A rover's wheel axle runs in a gearbox made of two plastic half shells that are screwed together. Their printed bores are too coarse for a bearing's press fit. Design what holds the outer bearing and its seal.
- Bearing 6001: 28 mm outside, 8 mm wide. The datum is its inner face.
- Shaft seal 14 x 22 x 4 mm, on the wheel's side, from 8.5 mm.
- A hub turns with the axle from 14 mm on.
- The shells' boss is 38 mm outside and must keep 1.8 mm of wall. Its bore can be shaped to suit.
- A knock on the wheel puts 850 N across the bearing. The wheel can also be pulled outward.
- Bearing and seal must share one axis.
- 100 a year, in mud and water.

Bearing and seal share an axis most surely when both seats are cut in one piece, so this is a turned sleeve in 6061 aluminium, bonded into the shells.

The bearing's seat is 27.98 mm, a light press on the 28 mm ring, and 8 mm deep. There the bore steps down to 22 mm for the seal, and the step is the bearing's stop. At 13 mm long the sleeve covers the whole seal and stays 1 mm clear of the hub.

Outside it measures 32 mm, which leaves 2 mm of metal round the bearing. Over 32 x 13 mm of plastic the 850 N average 2.04 MPa. But the bearing's middle lies 2.5 mm from the sleeve's, so the pressure rises to 2.04 x (1 + 6 x 2.5 / 13), about 4.4 MPa, at the bearing's end. The bare bearing would put 3.8 MPa on the plastic, so the sleeve does not ease the peak; printed nylon, which yields at some 40 MPa, carries either. At the bearing's end a rim of 34 mm, 2 mm long, catches behind a step in the shells. An outward pull on the wheel then rests on that step and not on the glue. Chamfers at both mouths start the bearing and the seal.

The part in CadQuery (millimetres):

```python
"""Bearing sleeve."""

import cadquery as cq

BEARING_D = 28
BEARING_W = 8
SEAL_D = 22
SLEEVE_D, SLEEVE_L, SLEEVE_RIM, SLEEVE_RIM_L = 32, 13, 34, 2


def sleeve_profiles():
    """Outside and bore, both from the bearing's end."""
    return ([(SLEEVE_RIM / 2, 0), (SLEEVE_RIM / 2, SLEEVE_RIM_L), (SLEEVE_D / 2, SLEEVE_RIM_L), (SLEEVE_D / 2, SLEEVE_L - 0.5), (SLEEVE_D / 2 - 0.5, SLEEVE_L)],
            [(BEARING_D / 2 + 0.4, 0), (BEARING_D / 2 - 0.01, 0.4), (BEARING_D / 2 - 0.01, BEARING_W), (SEAL_D / 2, BEARING_W), (SEAL_D / 2, SLEEVE_L - 0.5),
             (SEAL_D / 2 + 0.5, SLEEVE_L)])


outside, bore = sleeve_profiles()
sleeve = (
    cq.Workplane("XZ")
    .polyline(outside + bore[::-1])
    .close()
    .revolve(360, (0, 0, 0), (0, 1, 0))
)

result = sleeve
```
